- Datum: the body's end face, x outward, y from the middle, z from the base. The body is 40 wide and 33 high.
- Job: holds the driven end of a slider's ball screw against 68 N of thrust, and carries the belt case.
- Body: M2.5 threads at (y, z) (±16, 4.5), (±16, 12); 2 mm dowels at (±17, 17).
- Screw axis: y 0, z 21.7. Two bearings, 15 mm outside, fill x 2 to 12; an M18 × 0.75 ring with a plain nose, 16.8 across and 1.5 long, clamps them from outside and ends at x 16.5.
- Stop ring: 16 × 3, standing 2.5 into the body.
- Belt case: on x 13, bore 23 round the axis; M2.5 screws at (±14, 31), (±9.5, 9.6); 2 mm dowel at (−15, 35).
- Band clamp: 25 × 5, on z 32.8, M2 screws at x 3.3, y ±10.
- Loads pass over at z 40.
- User's 3 mm pin below, x 6.5, y 0.
- 10,000 a year.

Thrust, belt case and band all meet here, which makes a shape full of pockets and bosses. It is die cast in A380, then machined and painted.

The bearings rest against a shoulder 1.5 mm thick with a 12.5 mm bore, which touches only their outer rings. Their seat, the ring's thread, the outer pilot and the dowel holes are cut in one set-up, so screw and belt case line up without adjustment. The pilot is 22.96 mm across and stands 3.5 mm out of the back face. That also gives the clamping ring its length of thread.

The roof climbs from the body's 33 mm to 39.2 mm, under the passing load, and makes room for the belt case's dowel and upper screws. A niche 26 mm wide is sunk to z 32.8 for the band's clamp. The body's screws have 7 mm of metal under their heads. Pockets cored from the back keep the walls even.

The part in FreeCAD (millimetres):

```python
"""Drive housing."""

import math
import FreeCAD as App
import Part
from FreeCAD import Vector

PITCH = {2: 0.4, 2.5: 0.45, 3: 0.5, 4: 0.7}
LEAD_IN = 0.3
DOWEL_D = 2
DOWEL_L = 6
DOWEL_SLIP = DOWEL_D + 0.015  # the reamed holes that slide onto the body's dowels
LOCATOR_D = 3
LOCATOR_DEPTH = 3
AXIS_Z = 21.7  # the screw's height
BODY_W = 40
BODY_H = 33
SEAT_Z = 32.8
DRIVE_SCREWS = [(y, z) for y in (-16, 16) for z in (4.5, 12)]
DRIVE_DOWELS = [(-17, 17), (17, 17)]
BUMPER_REACH = 2.5  # the stop ring stands so far into the body
STOPPER_PITCH = 20
STOPPER_OUT = 3.3  # from the body's end to the band clamp's screws
STOPPER_THREAD = 5
BUMPER_D = 16
BUMPER_T = 3
BUMPER_SEAT = (BUMPER_D + 0.2, BUMPER_T - BUMPER_REACH)
FIXED_BEARING = (6, 15, 5, 8.9)  # 719/6: bore, outside, width, inner ring
SHOULDER_X, SHOULDER_BORE = 2, 12.5  # in the drive housing
BEARING_END = SHOULDER_X + 2 * FIXED_BEARING[2]
RING_THREAD = (18, 0.75)
RING_NOSE = (16.8, 1.5)
STOCK = 0.5  # on the castings' machined faces
SET_BACK = 0.2  # the housing lies back from the body's base and sides
HOUSING_W, HOUSING_Z, HOUSING_HOLE = BODY_W - 2 * SET_BACK, SET_BACK, 2.9
DRIVE_L, DRIVE_H, DRIVE_SLOPE, DRIVE_DRAFT = 13, 39.2, 8, 1.4
NICHE_W, NICHE_L, NICHE_R = 26, 6.5, 2.1
PILOT_D, PILOT_END = 23, 16.5
DRIVE_SEAT, DRIVE_SINK = 7, 5.6  # metal under the heads of the body's screws, and their cored holes
DRIVE_CORES, DRIVE_CORE = [(-10.3, 15), (10.3, 15)], (4.6, 8)  # cored out from the front: across, deep
CASE_SCREWS = [(-14, 31), (14, 31), (-9.5, 9.6), (9.5, 9.6)]
CASE_THREAD, CASE_DOWEL, CASE_DOWEL_OUT = 6, (-15, 35), 2
CORE_DRAFT = 3


def facing(x, y, z, way=1):
    """The place at (x, y, z) whose z axis points along +x, or along -x."""
    return App.Placement(Vector(x, y, z), App.Rotation(Vector(0, 1, 0), 90 * way))


def turned(corners):
    """The solid that corners (r, z) sweep about the z axis."""
    points = [Vector(r, 0, z) for r, z in corners]
    face = Part.Face(Part.makePolygon(points + points[:1]))
    return face.revolve(Vector(0, 0, 0), Vector(0, 0, 1), 360)


def oblong(x, y0, y1, z0, z1, radius):
    """A rounded rectangle, square to the travel at x."""
    r, k = radius, radius * (1 - math.sqrt(0.5))

    def line(a, b):
        return Part.LineSegment(Vector(x, *a), Vector(x, *b)).toShape()

    def arc(a, b, c):
        return Part.Arc(Vector(x, *a), Vector(x, *b), Vector(x, *c)).toShape()

    return Part.Wire([
        line((y0 + r, z0), (y1 - r, z0)),
        arc((y1 - r, z0), (y1 - k, z0 + k), (y1, z0 + r)),
        line((y1, z0 + r), (y1, z1 - r)),
        arc((y1, z1 - r), (y1 - k, z1 - k), (y1 - r, z1)),
        line((y1 - r, z1), (y0 + r, z1)),
        arc((y0 + r, z1), (y0 + k, z1 - k), (y0, z1 - r)),
        line((y0, z1 - r), (y0, z0 + r)),
        arc((y0, z0 + r), (y0 + k, z0 + k), (y0 + r, z0)),
    ])


def drafted(y0, y1, z0, z1, radius, x, length, draft, end_radius):
    """The outline at x, drawn along the travel by length and narrowing by the draft."""
    inset = abs(length) * math.tan(math.radians(draft))
    end = x + length
    solid = Part.makeLoft([
        oblong(x, y0, y1, z0, z1, radius),
        oblong(end, y0 + inset, y1 - inset, z0 + inset, z1 - inset, radius - inset),
    ], True, True)
    return solid.makeFillet(end_radius, [e for e in solid.Edges if abs(e.CenterOfMass.x - end) < 1e-3])


def pin(d, length, draft, end_radius=0):
    """A round core pin, d across at z = 0, narrowing toward z = length."""
    tip = d / 2 - abs(length) * math.tan(math.radians(draft))
    solid = Part.makeCone(d / 2, tip, abs(length), Vector(0, 0, 0), Vector(0, 0, length))
    if end_radius:
        solid = solid.makeFillet(end_radius, [e for e in solid.Edges if abs(e.CenterOfMass.z - length) < 1e-3])
    return solid


def drilled_depth(d, thread):
    return thread + 2 * PITCH[d]


def tapped(d, thread):
    """A blind tapped hole that goes down from z = 0, with its lead-in and the drilled end."""
    core, deep = (d - PITCH[d]) / 2, drilled_depth(d, thread)
    return turned([(0, 0), (d / 2 + 0.2, 0), (d / 2, -0.2), (d / 2, -thread), (core, -thread), (core, -deep), (0, -deep)])


def bored(d, depth, lead_in=LEAD_IN):
    """A plain hole that goes down from z = 0, with its lead-in."""
    mouth = [(d / 2 + lead_in, 0), (d / 2, -lead_in)] if lead_in else [(d / 2, 0)]
    return turned([(0, 0), *mouth, (d / 2, -depth), (0, -depth)])


def cut(piece, tool, *places):
    """Takes the tool out of the piece, once at each place."""
    for place in places:
        piece = piece.cut(tool.transformed(place.toMatrix()))
    return piece


RING_TAP = PILOT_END - BEARING_END - RING_NOSE[1] + 1.6 * RING_THREAD[1]
RING_DRILL = RING_TAP + 1.6 * RING_THREAD[1]


def drive_housing_casting():
    back, side = DRIVE_L + STOCK, HOUSING_W / 2
    rise = (DRIVE_H - BODY_H) / DRIVE_SLOPE
    inset = (back + STOCK) * math.tan(math.radians(DRIVE_DRAFT))
    # the wedge narrows along its y axis, which is turned onto the travel
    casting = Part.makeWedge(HOUSING_Z + inset, -STOCK, -side + inset, -side, HOUSING_Z,
                             DRIVE_H - inset, back, side - inset, side, DRIVE_H)
    casting = casting.transformed(App.Placement(Vector(0, 0, 0), App.Rotation(Vector(1, 1, 1), -120)).toMatrix())

    low, high = -1, DRIVE_SLOPE + 2
    slope = Part.Face(Part.makePolygon([
        Vector(low, -BODY_W / 2, BODY_H + rise * low),
        Vector(low, -BODY_W / 2, BODY_H + rise * high),
        Vector(high, -BODY_W / 2, BODY_H + rise * high),
        Vector(low, -BODY_W / 2, BODY_H + rise * low),
    ]))
    casting = casting.cut(slope.extrude(Vector(0, BODY_W, 0)))
    casting = casting.makeFillet(1, [e for e in casting.Edges if e.BoundBox.XLength > 1])

    for pocket, depth in (((12.4, 17.8, 19.4, 27.6, 1.6), 10), ((-17.8, -12.4, 19.4, 27.6, 1.6), 10),
                          ((-6.3, 6.3, 5, 9.6, 1.6), 10), ((-11, 11, 33.9, 37.4, 1.4), 4.5)):  # cored out
        casting = casting.cut(drafted(*pocket, back, -depth - STOCK, CORE_DRAFT, 0.8))
    casting = cut(casting, pin(DRIVE_SINK, DRIVE_SEAT - back, 3.7), *[facing(back, y, z) for y, z in DRIVE_SCREWS])
    casting = cut(casting, pin(*DRIVE_CORE, 4, 0.8), *[facing(-STOCK, y, z) for y, z in DRIVE_CORES])
    return casting


housing = drive_housing_casting()
housing = housing.common(Part.makeBox(DRIVE_L, BODY_W, DRIVE_H + 1, Vector(0, -BODY_W / 2, 0)))

# pilot of the belt case
r, high = PILOT_D / 2 - 0.02, PILOT_END - DRIVE_L
pilot = Part.makeCylinder(r, high, Vector(DRIVE_L, 0, AXIS_Z), Vector(1, 0, 0))
pilot = pilot.makeChamfer(LEAD_IN, [e for e in pilot.Edges if abs(e.CenterOfMass.x - PILOT_END) < 1e-3])
housing = housing.fuse(pilot).removeSplitter()

for d, depth in ((RING_THREAD[0], RING_TAP), (RING_THREAD[0] - RING_THREAD[1], RING_DRILL)):
    housing = cut(housing, bored(d, depth), facing(PILOT_END, 0, AXIS_Z))
housing = cut(housing, bored(FIXED_BEARING[1], PILOT_END - RING_DRILL - SHOULDER_X),
              facing(PILOT_END - RING_DRILL, 0, AXIS_Z))
housing = cut(housing, bored(SHOULDER_BORE, SHOULDER_X, 0), facing(SHOULDER_X, 0, AXIS_Z))
housing = cut(housing, bored(*BUMPER_SEAT, 0), facing(0, 0, AXIS_Z, -1))
housing = cut(housing, bored(HOUSING_HOLE, DRIVE_SEAT, 0), *[facing(0, y, z, -1) for y, z in DRIVE_SCREWS])
housing = cut(housing, bored(DOWEL_SLIP, DRIVE_L), *[facing(0, y, z, -1) for y, z in DRIVE_DOWELS])
housing = cut(housing, bored(DOWEL_D, DOWEL_L - CASE_DOWEL_OUT + 0.2), facing(DRIVE_L, *CASE_DOWEL))
housing = cut(housing, tapped(2.5, CASE_THREAD), *[facing(DRIVE_L, y, z) for y, z in CASE_SCREWS])

# niche of the band clamp
niche = Part.makeBox(2 * NICHE_L, NICHE_W, DRIVE_H - SEAT_Z, Vector(-NICHE_L, -NICHE_W / 2, SEAT_Z))
niche = niche.makeFillet(NICHE_R, [e for e in niche.Edges if e.BoundBox.ZLength > 1])
housing = housing.cut(niche)
housing = cut(housing, tapped(2, STOPPER_THREAD),
              *[App.Placement(Vector(STOPPER_OUT, side * STOPPER_PITCH / 2, SEAT_Z), App.Rotation()) for side in (-1, 1)])
housing = cut(housing, bored(LOCATOR_D, LOCATOR_DEPTH, 0),
              App.Placement(Vector(DRIVE_L / 2, 0, HOUSING_Z), App.Rotation(Vector(1, 0, 0), 180)))

result = housing
Part.show(result)
```
